This panel closes the front of a toy quadcopter's body and carries a headlamp. Datum: x towards the tail, z up from the ground, mm.
- Flush with the nose, whose half outline runs (-59.3, 0), (-58.9, 8.5), (-57.4, 16.8), (-50.6, 25.1) at z 31.5 and (-66.6, 0), (-66.1, 8.2), (-64.4, 15.6), (-50.9, 26.4) at z 52.
- Lower shell, 1.1 thick: opening from z 38.6 up, with 45° end faces through (-52.4, ±24.1).
- Top shell's underside: creases at (-70, ±16.4, 46.8) and (-55, ±16, 48.2), crowned by 1 between them, falling 0.28 per mm outside.
- Pegs behind it, 2.2 wide, at y ±7: x -57.6 up to z 41, and x -60.7 from the roof down to z 46.3.
- A 3 mm LED from behind, at y 0, z 43.3, its flange at x -56.5.
- The face should suggest headlights and a grille.
- No load beyond handling; 300,000 a year.

The two shells and their pegs can trap this panel, so it needs no screws or clips of its own. It is moulded in ABS and drawn forwards, so that the pattern on its face comes straight out of the mould.

The wall is 2.3 mm thick. At both ends the outer part is cut back, which leaves a tongue about 1.1 mm thick that reaches 1.5 mm behind the lower shell's wall. The outer faces then stay flush, and the panel can't fall out forwards. The rebates for these tongues lie across the draw and take two slides.

Eyes and eight grille slots are only 0.6 mm deep, so 1.7 mm of wall remains and no dust gets in. In the middle a socket of 5.3 mm takes the LED in a 3.06 mm bore, which leaves room for glue. The light leaves through a 1.9 mm hole in the face.

The part in FreeCAD (millimetres):

```python
"""Nose insert."""

import math
import FreeCAD as App
import Part
from FreeCAD import Vector

WALL = 1.1
DRAFT, RIB_DRAFT = 1.0, 0.6
GLUE_GAP = 0.06
SIDES = (-1, 1)
ROOF = [(-70, 16.4, 47.9), (-55, 16, 49.3), (-40, 15.5, 49.8), (-20, 14.8, 49.6), (0, 14, 48.8), (20, 13, 47.4), (36, 12, 45.4), (50, 11, 43), (66, 10, 38.6)]  # x, and y, z of the crease
ROOF_CROWN, ROOF_FALL = 1.0, 0.28
WAIST_X = -2.5
WING_Z = 31.5
TUB_TOP = 52
TUB_LOW = [(-59.3, 0), (-58.9, 8.5), (-57.4, 16.8), (-50.6, 25.1), (-11.5, 28.4), (WAIST_X, 19.3)]  # at WING_Z
TUB_HIGH = [(-66.6, 0), (-66.1, 8.2), (-64.4, 15.6), (-50.9, 26.4), (-11.4, 28.9), (WAIST_X, 19.7)]  # at TUB_TOP
CHIN = [(-50, 37.5), (-33.5, WING_Z)]  # x, z of the ramp under the nose
INSERT_END, INSERT_LAP, INSERT_T = (-52.4, 24.1), 1.5, 2.3
EYE_Y, EYE_Z, EYE_H, EYE_DEPTH = 21.1, 42.7, 6, 0.6
EYE_FRAME = (17.2, 19.6, 23.3)  # y of its lower and upper front corner, and of its rear edge
NOSE_SLOTS, NOSE_SLOT_PITCH = 9, 3
NOSE_LAMP_X = -56.5  # face of the socket
LAMP_D = 3
LAMP_SOCKET_D = 5.3


def tan(degrees):
    return math.tan(math.radians(degrees))


def whole(half):
    """The anticlockwise outline of which half is the right side."""
    return [(x, -y) for x, y in half] + [(x, y) for x, y in reversed(half) if y]


def inset(points, by):
    """An anticlockwise outline with all its sides moved inward."""
    moved = []
    for a, b, c in zip(points[-1:] + points, points, points[1:] + points[:1]):
        u = Vector(b[0] - a[0], b[1] - a[1], 0).normalize()
        v = Vector(c[0] - b[0], c[1] - b[1], 0).normalize()
        shift = Vector(-u.y - v.y, u.x + v.x, 0) * (by / (1 + u.dot(v)))
        moved.append((b[0] + shift.x, b[1] + shift.y))
    return moved


def tapered(low, z0, high, z1):
    wires = []
    for points, z in ((low, z0), (high, z1)):
        corners = [Vector(x, y, z) for x, y in points]
        wires.append(Part.makePolygon(corners + corners[:1]))
    return Part.makeLoft(wires, True, True)


def prism(points, z0, z1, draft=0):
    """The outline at z0, narrowing by the draft on its way to z1."""
    return tapered(points, z0, inset(points, abs(z1 - z0) * tan(draft)), z1)


def about(middle, size):
    return middle - size / 2, middle + size / 2


def post(base, h, d, draft=0):
    """A round boss or core pin of diameter d at its base, narrowing by the draft on its way forward."""
    forward = Vector(-1, 0, 0)
    if draft:
        return Part.makeCone(d / 2, d / 2 - h * tan(draft), h, base, forward)
    return Part.makeCylinder(d / 2, h, base, forward)


def roof(by=0):
    """All that lies under the creased, arched back."""
    sections = []
    for x, y, z in ROOF:
        rim = z - by - (50 - y) * ROOF_FALL
        right, left = Vector(x, -y, z - by), Vector(x, y, z - by)
        crown = Part.Arc(right, Vector(x, 0, z - by + ROOF_CROWN), left).toShape()
        sides = Part.makePolygon([left, Vector(x, 50, rim), Vector(x, 50, -20), Vector(x, -50, -20), Vector(x, -50, rim), right])
        sections.append(Part.Wire([crown] + sides.Edges))
    return Part.makeLoft(sections, True, False, False, 8)


def tub(by=0):
    """The walls under the nose and the front wings."""
    return tapered(inset(whole(TUB_LOW), by), WING_Z, inset(whole(TUB_HIGH), by), TUB_TOP)


def nose_gap(grow=0):
    """The opening for the nose insert, whose ends stand square to the wall."""
    apex = sum(INSERT_END)
    return prism(inset(whole([(-80, apex + 80), (apex, 0)]), -grow), CHIN[0][1] + WALL, 60, -DRAFT)


RELIEF_X, RELIEF_L = -70, 25


def bar(wire):
    """A profile at RELIEF_X, extruded backward through the nose."""
    return Part.Face(wire).extrude(Vector(RELIEF_L, 0, 0))


def ellipse(y, z, ry, rz):
    """An upright ellipse at RELIEF_X."""
    curve = Part.Ellipse(Vector(RELIEF_X, y, z + rz), Vector(RELIEF_X, y + ry, z), Vector(RELIEF_X, y, z))
    return Part.Wire([curve.toShape()])


def slot(y, z, length, width):
    """An upright slot at RELIEF_X."""
    r = width / 2
    z0, z1 = about(z, length - width)
    a, b = Vector(RELIEF_X, y - r, z0), Vector(RELIEF_X, y + r, z0)
    c, d = Vector(RELIEF_X, y + r, z1), Vector(RELIEF_X, y - r, z1)
    return Part.Wire([
        Part.Arc(a, Vector(RELIEF_X, y, z0 - r), b).toShape(),
        Part.LineSegment(b, c).toShape(),
        Part.Arc(c, Vector(RELIEF_X, y, z1 + r), d).toShape(),
        Part.LineSegment(d, a).toShape(),
    ])


nose = tub().common(nose_gap(INSERT_LAP))
nose = nose.common(roof(WALL + 0.05))
nose = nose.cut(tub(INSERT_T))
slab = Part.makeBox(20, 70, 30, Vector(-60, -35, 30))
nose = nose.cut(slab.cut(nose_gap(-0.05)).cut(tub(WALL + 0.08)))

reliefs = []
(low, high, rear), (z0, z1) = EYE_FRAME, about(EYE_Z, EYE_H)
for s in SIDES:
    corners = [Vector(RELIEF_X, s * y, z) for y, z in ((low, z0), (rear, z0), (rear, z1), (high, z1))]
    frame = bar(Part.makePolygon(corners + corners[:1]))
    frame = frame.makeFillet(0.5, [e for e in frame.Edges if abs(e.BoundBox.XLength - RELIEF_L) < 0.01])
    reliefs.append(frame.cut(bar(ellipse(s * EYE_Y, EYE_Z, 1.35, 2))))
    reliefs.append(bar(ellipse(s * EYE_Y, EYE_Z, 0.65, 1)))
for k in range(NOSE_SLOTS):
    if k != NOSE_SLOTS // 2:
        reliefs.append(bar(slot((k - NOSE_SLOTS // 2) * NOSE_SLOT_PITCH, EYE_Z + 0.6, 6, 1.4)))
core = tub(EYE_DEPTH)
for relief in reliefs:
    nose = nose.cut(relief.cut(core))

socket = Vector(NOSE_LAMP_X, 0, EYE_Z + 0.6)
nose = nose.fuse(post(socket, 9, LAMP_SOCKET_D, -RIB_DRAFT).common(tub(INSERT_T / 2))).removeSplitter()
nose = nose.cut(post(socket, 4.6, LAMP_D + GLUE_GAP))
nose = nose.cut(post(socket, 10, 2, RIB_DRAFT))

result = nose.removeSplitter()
Part.show(result)
```
